A servo motor's magnetic code disc, 19 mm outside, 5 mm bore and 1 mm thick, has to turn with the shaft at up to 5,000 rpm in front of a fixed sensor, and this part carries it. The datum is the end face of the rear bearing's inner ring, 10.2 mm across: the disc's free face must lie 9.1 mm from it, because the sensor is only 0.4 mm further on. The shaft's tail is 5.015 mm in diameter and ends 7.5 mm from the datum, with a flat 0.5 mm deep over its last 5 mm; surrounding parts leave 16 mm of diameter for the first 1.5 mm and 22 mm beyond. Slip on the shaft would lose the commutation angle; 20,000 are made each year.

The sensor gap depends on the hub's place along the shaft, so the hub is pressed on until its nose stops against the bearing. The nose is 9 mm across and touches only the inner ring. From nose to disc seat is 8.1 mm, and the disc's 1 mm completes the 9.1 mm.

Aluminium 6061-T6 is non-magnetic, so it does not short the disc's poles, and it turns quickly from bar. The disc is bonded in a recess 19.04 mm across and 0.6 mm deep, which leaves 0.4 mm of it standing proud toward the sensor. Cutting recess and bore in one chucking keeps the disc central.

The 5 mm bore grips the tail by 0.015 mm. An M3 thread through the 12 mm boss, 4.5 mm from the bearing, takes a set screw on the flat as a second lock against slip. The 20.6 mm flange clears its surroundings by 0.7 mm.

CAD program (FreeCAD, mm):

```python
"""Encoder hub. Origin: the flange's face toward the sensor; z runs to the nose, which meets the bearing (the brief's datum) at z = HUB_H = 8.7.
The constants that begin with Z_ are heights from the motor's rear end."""

import FreeCAD as App
import Part
from FreeCAD import Vector

COVER_H = 29
CHAMFER = 0.3
M3 = 3
BOND_GAP = 0.02
Z_REAR_BEARING = 28.5
UNDERCUT = 0.2
TAIL_D = 5
PAD_H = 0.5
SPACER_H = 10.5
Z_SPACER = COVER_H - PAD_H - SPACER_H
SENSOR_H, SENSOR_GAP = 1, 0.4
DISC_D = 19
DISC_T = 1
DISC_SINK = 0.6
Z_DISC = Z_SPACER + SENSOR_H + SENSOR_GAP
HUB_FLANGE_D, HUB_FLANGE_T, HUB_D, Z_SET_SCREW = 20.6, 2, 12, 24
NOSE_D, NOSE_L = 9, 1  # the hub stops on the bearing's inner ring, which sets the sensor's gap
Z_HUB = Z_DISC + DISC_T - DISC_SINK


def section(points):
    """A half section (r, z) to revolve."""
    corners = [Vector(r, 0, z) for r, z in points]
    return Part.Face(Part.makePolygon(corners + corners[:1]))


HUB_H = Z_REAR_BEARING - Z_HUB
HUB_FLANK = [(NOSE_D / 2, HUB_H), (NOSE_D / 2, HUB_H - NOSE_L), (HUB_D / 2 - CHAMFER, HUB_H - NOSE_L), (HUB_D / 2, HUB_H - NOSE_L - CHAMFER),
             (HUB_D / 2, HUB_FLANGE_T), (HUB_FLANGE_D / 2, HUB_FLANGE_T), (HUB_FLANGE_D / 2, 0)]
HUB_RECESS = [(DISC_D / 2 + BOND_GAP, 0), (DISC_D / 2 + BOND_GAP, DISC_SINK), (TAIL_D / 2, DISC_SINK)]

hub = section([(TAIL_D / 2, HUB_H - UNDERCUT), (TAIL_D / 2 + UNDERCUT, HUB_H), *HUB_FLANK, *HUB_RECESS]).revolve(Vector(0, 0, 0), Vector(0, 0, 1), 360)
set_screw = Part.makeCylinder(M3 / 2, HUB_D, Vector(0, 0, Z_SET_SCREW - Z_HUB), Vector(1, 0, 0))

result = hub.cut(set_screw)
Part.show(result)
```
